A robot arm's only cable plugs in low at the side of its foot, where cloths and trays would catch it. Cover the plug.

Measure x outward from the foot's edge, z from the deck, y from the socket's axis, to the left as you face the foot. That axis is at z = 17. The plug is Ø15 at the foot, then Ø13, and ends at x = 33. Its Ø8 cable turns off at x = 26 and leaves toward +y at the same height. The deck has two M3 threads at x = 47, y = ±31.5. Keep 1 mm off the foot.

The hood must lift off upward with the cable still plugged in. It has to stand splashes, wiping and the odd knock. One goes with every arm, 600 a year.

Lifting off over a connected cable means an open bottom and two gates that start at the deck: one 24 mm wide and 28 high toward the foot for the plug, one 14 mm wide and 23 high in the +y side for the cable, whose top is at z = 21.

The hood is 60 × 76 mm and moulded in PC-ABS with 2.5 mm walls. Its flat part is 27 mm high, so the inside clears the Ø13 plug body by 1 mm. Toward the foot it rises to a rounded tip, which also makes room for the plug's Ø15 nut.

All sides lean 1.5° so that it leaves the mould upward, and outer edges are rounded by 3.5 to 5 mm, which suits a cloth. The two M3 screws stand in wells at the far end, on 2 mm floors, and their bosses merge with the side walls. The gate is at the foot of the back, where it hardly shows.

CAD program (CadQuery, mm):

```python
"""Cable hood. Here x runs toward the foot, from the hood's back, 1 mm off the foot's edge: the brief's x is 1 - x. y and z are the brief's."""

import math
import cadquery as cq

FOOT_HALF_WIDTH = 58
BASE_SOCKET_FLAT = 54
BOSS_FLOOR = 2
HOOD_L, HOOD_W, HOOD_LOW, HOOD_WALL, HOOD_EDGE_R = 60, 76, 27, 2.5, 3.5
HOOD_PEAK, HOOD_PEAK_L = 68, 20  # before its tip is rounded

SCREW = 3
HOLE_D = 3.4
RECESS_D = HOLE_D + SCREW / 2 + 1.1
SPOTS = [(14 - HOOD_L, side * (HOOD_W / 2 - 6.5)) for side in (1, -1)]


def outline(points):
    """A wire through (x, y) corners; a third number rounds that corner."""
    wire = cq.Wire.makePolygon([cq.Vector(p[0], p[1], 0) for p in points], close=True)
    for p in points:
        if len(p) > 2:
            corner = cq.Vector(p[0], p[1], 0)
            nearest = min(wire.Vertices(), key=lambda v: (v.Center() - corner).Length)
            wire = wire.fillet2D(p[2], [nearest])
    return wire


def hood_body(wall):
    """Low and flat, then rising to a point beside the foot's flare. x = 0 is at the foot."""
    lean, side, below = math.tan(math.radians(1.5)), HOOD_W / 2 - wall, -10
    profile = outline([
        (-below * lean, below),
        (-HOOD_PEAK * lean, HOOD_PEAK, HOOD_EDGE_R + 0.2),
        (-HOOD_PEAK_L, HOOD_LOW, 4),
        (HOOD_LOW * lean - HOOD_L, HOOD_LOW, 5),
        (below * lean - HOOD_L, below),
    ])
    if wall:
        profile = profile.offset2D(-wall)[0]
    sides = (
        cq.Workplane("YZ", origin=(-2 * HOOD_L, 0, 0))
        .polyline([(way * (side - z * lean), z) for way, z in ((-1, below), (1, below), (1, HOOD_PEAK), (-1, HOOD_PEAK))])
        .close()
        .extrude(4 * HOOD_L)
    )
    return (
        cq.Workplane("XZ", origin=(0, HOOD_W, 0))
        .placeSketch(cq.Sketch().face(profile))
        .extrude(2 * HOOD_W)
        .intersect(sides)
        .edges()
        .filter(lambda e: abs(e.Center().y) > 1 and e.Center().z > 0)
        .fillet(HOOD_EDGE_R - wall)
        .intersect(cq.Workplane("XY").box(200, 150, 100, centered=(True, True, False)))
    )


BASE_PLUG_X = 30  # from the socket's face to the cable

# The hollow of the moulded cover, less its screw bosses
boss = cq.Solid.makeCone(RECESS_D / 2 + 1.5, RECESS_D / 2 + 2.1, 34)
bosses = cq.Workplane("XY").pushPoints(SPOTS).eachpoint(lambda place: boss.moved(place))
room = hood_body(HOOD_WALL).cut(bosses)

# The drafted wells for the cover's screws
well = (
    cq.Workplane("XZ")
    .polyline([
        (0, 0),
        (HOLE_D / 2, 0),
        (HOLE_D / 2, BOSS_FLOOR),
        (RECESS_D / 2, BOSS_FLOOR),
        ((RECESS_D + 1) / 2, 38),
        (0, 38),
    ])
    .close()
    .revolve(360, (0, 0), (0, 1))
    .val()
)
wells = cq.Workplane("XY").pushPoints(SPOTS).eachpoint(lambda place: well.moved(place))

# The gates for the plug and its cable
plug_gate = (
    cq.Workplane("YZ", origin=(-6, 0, 0))
    .polyline([(-12, 0), (12, 0), (10, 28), (-10, 28)])
    .close()
    .extrude(8)
    .edges("|X and >Z")
    .fillet(6)
)
x = FOOT_HALF_WIDTH + 1 - BASE_SOCKET_FLAT - BASE_PLUG_X
cable_gate = (
    cq.Workplane("XZ", origin=(0, HOOD_W / 2 + 2, 0))
    .polyline([(x - 7, 0), (x + 7, 0), (x + 5.5, 23), (x - 5.5, 23)])
    .close()
    .extrude(8)
    .edges("|Y and >Z")
    .fillet(4)
)

result = hood_body(0).cut(plug_gate).cut(cable_gate).cut(room).cut(wells)
```
